This is the first gear of a small servo's reduction, on the motor shaft. The shaft is 1.5 mm across, with a flat that leaves 1.3 mm. Take the start of that flat as zero; the shaft ends 2.4 mm above it.

It drives a hard-anodised aluminium wheel at 5.67 : 1: module 0.3, 51 teeth, 20 degrees, profile shift -0.1. The wheel's axis is 9.1 mm away and its teeth lie between 1.2 and 2.2 mm. The pinion turns in a blind hole 3.9 mm across that ends at 2.7 mm.

Motor torque reaches 17.5 mN m, in both directions, at up to 18,700 rpm. The mesh is greased and stays dry. We build 5,000 servos a year with one each.

A ratio of 5.67 against 51 teeth means nine teeth. A profile shift of +0.3 thickens their roots, and the tips come to 3.48 mm, which clears the 3.9 mm hole by 0.2 mm a side.

The root circle is only 2.13 mm. Over a 1.52 mm bore that leaves 0.3 mm of wall, too little for a press fit. The bore is therefore D-shaped, 0.02 mm larger than the shaft, and the pinion is bonded on. The flat carries the torque. A small cone at the mouth lets the pinion seat over the start of the flat.

Tooth force is 17.5 / 1.35 = 13 N, which free-cutting brass can carry. It is turned from bar, broached and hobbed. The 2.5 mm length covers the wheel's 1 mm face with room at both ends.

The model, in build123d:

```python
"""Motor pinion. Height 0 is its lower end, which sits 0.1 mm below the start of the shaft's flat."""

from collections import namedtuple
from math import acos, cos, pi, radians, sin, tan
from build123d import *

PRESSURE_ANGLE, BACKLASH = 20, 0.015
Gear = namedtuple("Gear", "module teeth shift backlash", defaults=[BACKLASH])
MOTOR_PINION = Gear(0.3, 9, 0.3)
MOTOR_PINION_T = 2.5
MOTOR_PINION_PLAY = 0.02
TOOTH_EDGE = 0.1
MOTOR_SHAFT = 1.5
MOTOR_FLAT = 1.3                                    # across the shaft's flat
UP = (Align.CENTER, Align.CENTER, Align.MIN)


def polar(r, angle):
    return r * cos(angle), r * sin(angle)


def tip_d(gear):
    return gear.module * (gear.teeth + 2 + 2 * gear.shift)


def root_d(gear):
    return gear.module * (gear.teeth - 2.5 + 2 * gear.shift)


def half_tooth(gear, r):
    """Half the angle that a tooth spans at radius r."""
    a, pitch_r = radians(PRESSURE_ANGLE), gear.module * gear.teeth / 2
    thick = gear.module * (pi / 2 + 2 * gear.shift * tan(a)) - gear.backlash
    b = acos(min(1, pitch_r * cos(a) / r))
    return thick / (2 * pitch_r) + (tan(a) - a) - (tan(b) - b)


def teeth(gear):
    """A gear's outline, with one tooth on +X; the tips reach just past the turned blank."""
    root, tip, step = root_d(gear) / 2, (tip_d(gear) + BACKLASH) / 2, 2 * pi / gear.teeth
    radii = [root + (tip - root) * k / 4 for k in range(5)]
    flank = [(r, half_tooth(gear, r)) for r in radii]
    with BuildSketch() as outline:
        with BuildLine():
            for k in range(gear.teeth):
                rising = [polar(r, k * step - half) for r, half in flank]
                falling = [polar(r, k * step + half) for r, half in reversed(flank)]
                Spline(*rising)
                RadiusArc(rising[-1], falling[0], -tip)
                Spline(*falling)
                RadiusArc(falling[-1], polar(root, (k + 1) * step - flank[0][1]), -root)
        make_face()
    return outline.sketch


def turned(profile):
    """Half a section through the Z axis, from (radius, height) corners."""
    with BuildSketch(Plane.XZ) as half:
        Polygon(*profile, align=None)
    return half.sketch


def disc_profile(gear, thick):
    r = tip_d(gear) / 2
    return [(0, 0), (r - TOOTH_EDGE, 0), (r, TOOTH_EDGE), (r, thick - TOOTH_EDGE), (r - TOOTH_EDGE, thick), (0, thick)]


def toothed(gear, profile):
    with BuildPart() as part:
        revolve(turned(profile), Axis.Z)
        extrude(teeth(gear), max(z for _, z in profile), mode=Mode.INTERSECT)
    return part.part


def flatted(play=0):
    """The section of the motor shaft's end, with its flat toward +X."""
    with BuildSketch() as section:
        Circle((MOTOR_SHAFT + play) / 2)
        split(bisect_by=Plane.YZ.offset(MOTOR_FLAT - (MOTOR_SHAFT - play) / 2), keep=Keep.BOTTOM)
    return section.sketch


mouth = (MOTOR_SHAFT + MOTOR_PINION_PLAY) / 2 + TOOTH_EDGE
with BuildPart() as pinion:
    add(toothed(MOTOR_PINION, disc_profile(MOTOR_PINION, MOTOR_PINION_T)))
    extrude(flatted(MOTOR_PINION_PLAY), MOTOR_PINION_T, mode=Mode.SUBTRACT)
    Cone(mouth, 0, mouth, align=UP, mode=Mode.SUBTRACT)

result = pinion.part
```
